Tray under a titrator's deck: it guides the slide-in burette and catches leaks. Datum: piston axis; z = 0 at the ends of the deck's bosses.
- Deck underside z 9. Screw bosses (2.9) at x −22, 32, 64, y −43.5, and x −22, 24, 64, y 30. Pegs, 4 mm, to z −4: (37, 30), (48, −43.5).
- Burette foot: x ±21, y −36 to 22.5, underside z 0.3; arrives from x +48. Piston button hangs 7 below.
- Lock cam, front, z 2.5–6, pushes it back and left, 30 N.
- Two leaf springs, 5 wide, y −33.5 and 20, x −20 to 18, each held by a 2.2 screw at x −17.
- Bridge, z −13.65: 21 bore, 3 deep, round a 12 push rod; wiper 14, O-ring 1.5 at z −12.5; dowel 4 at (40, 19); M3 at (−16.2, 0), (26, 16.2); funnel at (40, 0).
- Antenna board, z −7.5: 2.2 screws (15, −20.5), (55, −20.5), (34, −35).

Dosing lifts it with 150 N. Dilute acid, alkali. 2,500 yearly.

So many seats and channels in one tray call for a moulding. I choose PBT-GF30 for stiffness under the 150 N, with walls and floor of about 2.5 mm. Alkali slowly attacks PBT, so the tray must be rinsed with water after a leak. If the walls reached the deck at z 9, one that came out tall would keep the ears off their bosses, so walls and ribs end at z 8.8.

The foot has about 0.3 mm of play, but the lock presses it on four slim ribs, two at the rear and two at the left, so its place doesn't depend on long drafted walls. With the rear spring at y 20, the two rear ribs would hang 0.2 mm over its pocket, an undercut that keeps the tray in its mould. So I set that pocket 0.25 mm further forward, at y 19.75, with its spring and screw: it clears the ribs by 0.05 mm, and the spring still lies under the foot.

The button needs a channel anyway, so I make that the drain: a trough 18 wide and 10.3 deep, with a spout over the funnel. A 1 mm collar keeps what lies in the trough off the push rod. It fills the trough's left end, though, so what comes from the left well runs over its top, and there only the wiper and its O-ring keep it out. The screw wells open into the trough 1.8 above its floor, and a gutter leads in from both spring pockets.

A 20.8 spigot centres the tray in the bridge's 21 bore, and a slightly long hole takes the dowel. One peg gets a round hole and the other a slot, so the two can't fight. The O-ring's seat is 16.5 across, which squeezes the ring by 17%.

The part in build123d (millimetres):

```python
"""Burette guide. The tray under the deck in which the burette's foot slides. Floor, spring pockets and screw wells all drain into the trough for the piston's button."""

import math
from build123d import *

DRAFT = 1
DEEP_DRAFT = 0.5
WALL = 3
THIN_WALL = 2.5
BOSS_D = 6.5
PILOT_D = 2.4
CLEAR_M3 = 3.4
DECK_Z = 185
UNDER_DECK = DECK_Z - WALL
DECK_GAP = 0.2  # walls and ribs end so far under the deck, so the ears seat on their bosses
FOOT_W = 42
FOOT_FRONT = -36
FOOT_REAR = 22.5
FOOT_PLAY = 0.25
GUIDE_Z = 173
LEAF_W = 5
LEAF_SUNK = 2.6
LEAF_X = (-20, -13.5, 0, 18)
LEAF_SCREW_X = -17
LEAF_Y = (FOOT_FRONT + LEAF_W / 2 - 0.05, FOOT_REAR - LEAF_W / 2 - 0.25)  # the rear pocket stays clear of the ribs above it
DATUM_D, DATUMS_X, DATUMS_Y = 3, (-14, 14), (-24, 10)  # ribs that the lock presses the foot against
BAY_X = 48
BAY_W = 46
GUIDE_EARS = [(-22, -43.5), (32, -43.5), (64, -43.5), (-22, 30), (24, 30), (64, 30)]
GUIDE_PEGS, PEG_D, PILOT_PLAY = [(37, 30), (48, -43.5)], 4, 0.2  # the housing's pegs find a hole and a slot in the guide; every pilot has this play
GUIDE_WELLS = [(-16.2, 0), (26, 16.2)]
WELL_D = 8.2
WELL_DEPTH = 8.5
TROUGH_W, TROUGH_L, TROUGH_DEPTH, TROUGH_FLOOR, DRAIN_X, SPOUT = 14, 50, 10.3, 2, 40, (6.4, 6)
GUTTER_X, GUTTER_W = 7, 3.5  # from each leaf spring's pocket to the trough
DRAIN_Z = GUIDE_Z - TROUGH_DEPTH - TROUGH_FLOOR
PILOT_SEAT, PILOT_L = (21, 3), 2.5  # the guide's spigot stands in the bridge, round the push rod
DOWEL_AT, DOWEL = (40, 19), (4, 12)  # and a dowel clocks it
ROD_COLLAR_H, WIPER_D, WIPER_FLOAT = 1, 14, 0.25
WIPER_GLAND = (16.5, 2.1)
WIPER_SEAL_Z = 160.5
CAM_TOP = -6
CAM_T = 3.5
DRIVE_Z = 40
STROKE = 50
OVERRUN = 1
CARRIAGE_Z = 22
CARRIAGE_H = 34
PUSH_LOCK_NUT = 6
BRIDGE_Z = CARRIAGE_Z + CARRIAGE_H + PUSH_LOCK_NUT + STROKE + OVERRUN
BRIDGE_T = 6.35
BRIDGE_TOP = DRIVE_Z + BRIDGE_Z + BRIDGE_T
ANTENNA_Z = 165.5
ANTENNA_SCREWS = [(15, -20.5), (55, -20.5), (34, -35)]  # from the piston's axis
CUT = Mode.SUBTRACT


def lean(height, angle=DRAFT):
    """How far a drafted wall moves in over its height."""
    return abs(height) * math.tan(math.radians(angle))


def turned(profile, mode=Mode.ADD):
    """Feature: a profile of (radius, z) revolved about z, at the current locations."""
    with BuildPart() as feature:
        with BuildSketch(Plane.XZ):
            Polygon(*profile, align=None)
        revolve(axis=Axis.Z)
    add(feature.part, mode=mode)


def boss(d, z0, z1, draft=0, mode=Mode.ADD):
    """Feature: a round boss, d across at z0, that narrows toward z1 by its draft."""
    turned([(0, z0), (d / 2, z0), (d / 2 - lean(z1 - z0, draft), z1), (0, z1)], mode)


def bore(d, z0, z1, draft=0):
    boss(d, z0, z1, draft, CUT)


def lead_in(d, z, way=-1, size=0.4):
    """Feature: a chamfer at the mouth of a bore that runs the given way from z."""
    turned([(0, z), (d / 2 + size, z), (d / 2 - size, z + 2 * way * size), (0, z + 2 * way * size)], CUT)


def prism(sketch, z0, z1, draft=0, mode=Mode.ADD):
    """Feature: a sketch laid at z0 and extruded to z1, narrowing by its draft."""
    with BuildPart() as feature:
        extrude(sketch, amount=abs(z1 - z0), dir=(0, 0, 1), taper=draft)
    solid = feature.part if z1 > z0 else feature.part.mirror(Plane.XY)
    add(solid.moved(Location((0, 0, z0))), mode=mode)


def pad(x0, x1, y0, y1, radius=0):
    """Sketch: a rectangle between two x and two y, with round corners."""
    with BuildSketch() as sketch:
        with Locations(((x0 + x1) / 2, (y0 + y1) / 2)):
            if radius:
                RectangleRounded(x1 - x0, y1 - y0, radius)
            else:
                Rectangle(x1 - x0, y1 - y0)
    return sketch.sketch


def obround(a, b, width):
    with BuildSketch() as sketch:
        SlotCenterPoint(((a[0] + b[0]) / 2, (a[1] + b[1]) / 2), b, width)
    return sketch.sketch


def screw_boss(root, end, depth, d=BOSS_D, pilot=PILOT_D):
    """Feature: a boss from a wall at z = root, cored from its end for a thread-forming screw."""
    boss(d, root, end, DRAFT)
    bore(pilot, end, end + math.copysign(depth, root - end), DEEP_DRAFT)


def at(xy, z, turn=0):
    return Location((*xy, z), (0, 0, turn))


x0, x1, y0, y1 = -FOOT_W / 2 - FOOT_PLAY, BAY_X + BAY_W / 2, FOOT_FRONT - FOOT_PLAY, FOOT_REAR + FOOT_PLAY
top, bridge, trough, gland = (z - GUIDE_Z for z in (UNDER_DECK - DECK_GAP, BRIDGE_TOP, DRAIN_Z, WIPER_SEAL_Z + WIPER_GLAND[1] / 2))
pilot, pilot_end, collar = (PILOT_SEAT[0] - PILOT_PLAY) / 2, bridge - PILOT_L, ROD_COLLAR_H - TROUGH_DEPTH
with BuildPart() as guide:
    prism(pad(x0 - THIN_WALL, x1 + THIN_WALL, y0 - THIN_WALL, y1 + THIN_WALL, 3), 0, top, DRAFT)
    prism(pad(x0 - THIN_WALL, x1 + THIN_WALL, y0 - THIN_WALL, y1 + THIN_WALL, 3), 0, -THIN_WALL)
    for x, y in GUIDE_EARS + GUIDE_PEGS:
        prism(obround((x, y), (x + 1.5, y0 + 4 if y < 0 else y1 - 4), 8), 0, -THIN_WALL)
    prism(pad(x0 - 0.1, x1 + 0.1, y0 - 0.1, y1 + 0.1, 1), top, 0, DEEP_DRAFT, CUT)
    prism(pad(-17, 17, y0 - 5, y0 + 2), top, DECK_Z + CAM_TOP - CAM_T - GUIDE_Z - 0.5, 3 * DRAFT, CUT)  # the lock cam's way
    off = DATUM_D / 2 - lean(top, DEEP_DRAFT)
    with Locations(*[(x, FOOT_REAR + off) for x in DATUMS_X], *[(-FOOT_W / 2 - off, y) for y in DATUMS_Y]):
        boss(DATUM_D, 0, top, DEEP_DRAFT)
    prism(pad(GUTTER_X - GUTTER_W / 2 - 2, GUTTER_X + GUTTER_W / 2 + 2, *LEAF_Y), -THIN_WALL, -LEAF_SUNK - 2, DRAFT)
    with Locations(*[(0, y) for y in LEAF_Y]):  # pockets of the leaf springs
        prism(pad(LEAF_X[0] - 2.3, LEAF_X[-1] + 3, -LEAF_W / 2 - 2.1, LEAF_W / 2 + 2.1, 2), -THIN_WALL, -LEAF_SUNK - 2, DRAFT)
        prism(pad(LEAF_X[0] - 0.3, LEAF_X[-1] + 1, -LEAF_W / 2 - 0.12, LEAF_W / 2 + 0.12), 0, -LEAF_SUNK, DEEP_DRAFT, CUT)
        with Locations((LEAF_SCREW_X, 0)):
            boss(5, -LEAF_SUNK - 2, -LEAF_SUNK - 8, DRAFT)
            bore(1.8, -LEAF_SUNK, -LEAF_SUNK - 6.6, DEEP_DRAFT)
    prism(obround((0, 0), (TROUGH_L, 0), TROUGH_W + 2 * THIN_WALL + 4), -THIN_WALL, trough, DRAFT)
    with Locations(*GUIDE_WELLS):
        boss(WELL_D + 4, -THIN_WALL, -WELL_DEPTH - 2, DRAFT)
        boss(WELL_D, -WELL_DEPTH - 2, bridge, DRAFT)
        bore(WELL_D, 0, -WELL_DEPTH, DRAFT)
        bore(CLEAR_M3, bridge, -WELL_DEPTH, DEEP_DRAFT)
    prism(obround((0, 0), (TROUGH_L, 0), TROUGH_W + 4), 0, -TROUGH_DEPTH, DRAFT, CUT)
    for x, y in GUIDE_WELLS:
        prism(obround((x, y), (max(x, 0), 0), GUTTER_W + 0.5), 0, -WELL_DEPTH, DRAFT, CUT)
    prism(pad(GUTTER_X - GUTTER_W / 2, GUTTER_X + GUTTER_W / 2, *LEAF_Y), 0, -LEAF_SUNK, 3 * DRAFT, CUT)
    turned([(0, pilot_end), (pilot - 0.5, pilot_end), (pilot, pilot_end + 0.5), (pilot, bridge), (pilot + 0.05, trough), (0, trough)])
    boss(WIPER_D + 4.6, -TROUGH_DEPTH, collar, 10 * DRAFT)  # the collar keeps what lies in the trough off the push rod
    bore(WIPER_GLAND[0] + lean(gland - pilot_end), pilot_end, gland, DEEP_DRAFT)
    lead_in(WIPER_GLAND[0], pilot_end, 1, 0.5)
    bore(WIPER_D + 2 * WIPER_FLOAT, gland, collar)
    with Locations(at(DOWEL_AT, 0, math.degrees(math.atan2(DOWEL_AT[1], DOWEL_AT[0])))):
        boss(DOWEL[0] + 5, -THIN_WALL, bridge + 0.5, DRAFT)
        prism(obround((-0.3, 0), (0.3, 0), DOWEL[0] + PILOT_PLAY), bridge + 0.5, -THIN_WALL - 1, DEEP_DRAFT / 2, CUT)
        lead_in(DOWEL[0] + 0.9, bridge + 0.5, 1, 0.45)
    with Locations((DRAIN_X, 0)):
        boss(SPOUT[0], trough, trough - SPOUT[1], DRAFT)
        bore(3.6, -TROUGH_DEPTH, trough - SPOUT[1], DRAFT)
    with Locations(*GUIDE_EARS):
        bore(CLEAR_M3, 0, -THIN_WALL)
    with Locations(GUIDE_PEGS[0]):
        bore(PEG_D + PILOT_PLAY, 0, -THIN_WALL)
    with Locations(GUIDE_PEGS[1]):
        along = Vector(GUIDE_PEGS[0]).sub(GUIDE_PEGS[1]).normalized() * 0.4
        prism(obround((-along.X, -along.Y), (along.X, along.Y), PEG_D + PILOT_PLAY), 0, -THIN_WALL, mode=CUT)
    with Locations(*ANTENNA_SCREWS):
        screw_boss(-THIN_WALL, ANTENNA_Z - GUIDE_Z, 5.8, 5, 1.8)

result = guide.part
```
